- Hangs one side of a 40 kg liquid tank from a drone's rail.
- Datum: the front rail bolt; y rearward, z up. The part lies in this plane.
- Rail: 20 mm high, centred on z = 0, with a flat outer side. M6 bolts at y = 0 and 105.
- Tank: two M6 screws at y = -15 and 35, z = -46, into welded plastic bosses. These may sit about 2 mm out of place. Their faces lie 2 mm inside the rail's side, and washers 22 mm across go on both sides of this part.
- Load: half the tank at just under 2.2 g, 427 N down.
- Spray mist and rain.
- Needed: 8,000 a year, for left and right.

Everything bolts up in nearly one plane, so a flat plate does the job, and a flat plate without handed features serves both sides. At 8,000 a year it is blanked with its holes in one stroke from 3 mm 6061-T6.

The tank's screws sit forward of the rail bolts' middle by 42.5 mm. That adds 427 x 42.5 / 105 = 173 N to the front bolt's half share, 386 N in all. From an M6 bolt on 3 mm plate this bears with 21 MPa, so strength leaves plenty in hand.

The rail holes are 6.6 mm and locate the plate. The boss holes are 11 mm, which lets an M6 screw move 2.5 mm any way to meet a boss that is out of place. The 22 mm washers bridge them, and the lower edge lies 12 mm below the hole's centre so that they bear fully when centred.

Behind the boss screws the plate narrows to 41 mm to save mass. Its outer corners are rounded.

CAD program (OpenSCAD, mm):

```openscad
// Tank hanger. Its x runs rearward and its y up; the front rail bolt is at (-140, 334).

$fn = 96;
eps = 0.01;

CLEAR_6 = 6.6;  // ISO 273 medium

DECK_T = 3;
MODULE_Z = 334;
TANK_PARTING = 193;
BOSS_RISE = 95;
TANK_HOLE = 11;
HIGH_BOSS_Z = TANK_PARTING + BOSS_RISE;
HIGH_BOSS_YS = [-105, -155];
HANGER_BOLT_YS = [-35, -140];
HANGER = [[-10, 344], [-10, 316], [-30, 303], [-82, 303], [-90, 276], [-190, 276], [-205, 300], [-205, 344]];
CORNER_R = 6;

module hole(spots, d, z0, z1) {
    for (p = spots)
        translate([p.x, p.y, z0 - eps])
            cylinder(d = d, h = z1 - z0 + 2 * eps);
}

// Rounds the outer and inner corners alike.
module outline() {
    offset(r = -CORNER_R)
        offset(r = 2 * CORNER_R)
            offset(delta = -CORNER_R)
                polygon(HANGER);
}

difference() {
    linear_extrude(DECK_T) outline();
    hole([for (y = HANGER_BOLT_YS) [y, MODULE_Z]], CLEAR_6, 0, DECK_T);
    hole([for (y = HIGH_BOSS_YS) [y, HIGH_BOSS_Z]], TANK_HOLE, 0, DECK_T);
}
```
